The pump of a parts washer stands in a sheet-steel housing under water-based cleaner, and grit must not slip in between the housing's rim and its cover. The rim is a plain sheet edge 1.2 mm wide, 180 x 240 mm outside; the cover is a shallow tray, 181 x 241 mm inside, whose floor meets its side walls in bends of 1.2 mm inside radius and is held 2 mm from the rim and whose corners are notched open to 1.8 mm inward of its side walls. The cover can sit up to 0.5 mm off centre, and 3,000 seals are needed a year.

The seal has to close a 2 mm gap against a narrow steel edge, with little force from a thin cover. Soft foam does that: 3 mm of closed-cell nitrile, squeezed by a third. Closed cells do not soak up the cleaner. The foam is self-adhesive, so the frame stays in the cover during assembly.

The outline is 180.5 x 240.5 mm, which drops into the cover with 0.25 mm to spare on each side. The cover's floor is flat over only 178.6 x 238.6 mm, so the frame's outer 0.95 mm lies on the bends, which lift its edge by up to 0.5 mm. The soft foam takes that up: with the cover centred, the rim's outer edge squeezes it by about 41% instead of a third. If the cover sits 0.5 mm off centre and the frame 0.25 mm off within it, 0.7 mm of the rim's 1.2 mm still lands on foam.

The band is 6 mm wide, far more than the rim. At the corners it reaches about 4.5 mm inward past the cover's notches, but the rim's corners press on foam with no steel behind it; that seal is to be tested.

The shape is a plain flat frame, so a steel-rule die cuts it from sheet in one stroke.

CAD program (build123d, mm):

```python
"""Cover gasket."""

from build123d import *

HOUSING_W = 180
HOUSING_H = 240
GASKET_T = 3
GASKET_STOP_D = 8
COVER_BAND = 6
COVER_PLAY = 0.5


def gasket(outside, inside, holes=()):
    """Self-adhesive frame of closed-cell nitrile foam, squeezed by a third."""
    with BuildPart() as frame:
        with BuildSketch():
            RectangleRounded(*outside, 1)
            RectangleRounded(*inside, 3, mode=Mode.SUBTRACT)
            for hole in holes:
                with Locations(hole):
                    Circle(GASKET_STOP_D / 2, mode=Mode.SUBTRACT)
        extrude(amount=GASKET_T)
    return frame.part


width, height = HOUSING_W + COVER_PLAY, HOUSING_H + COVER_PLAY

result = gasket((width, height), (width - 2 * COVER_BAND, height - 2 * COVER_BAND))
```
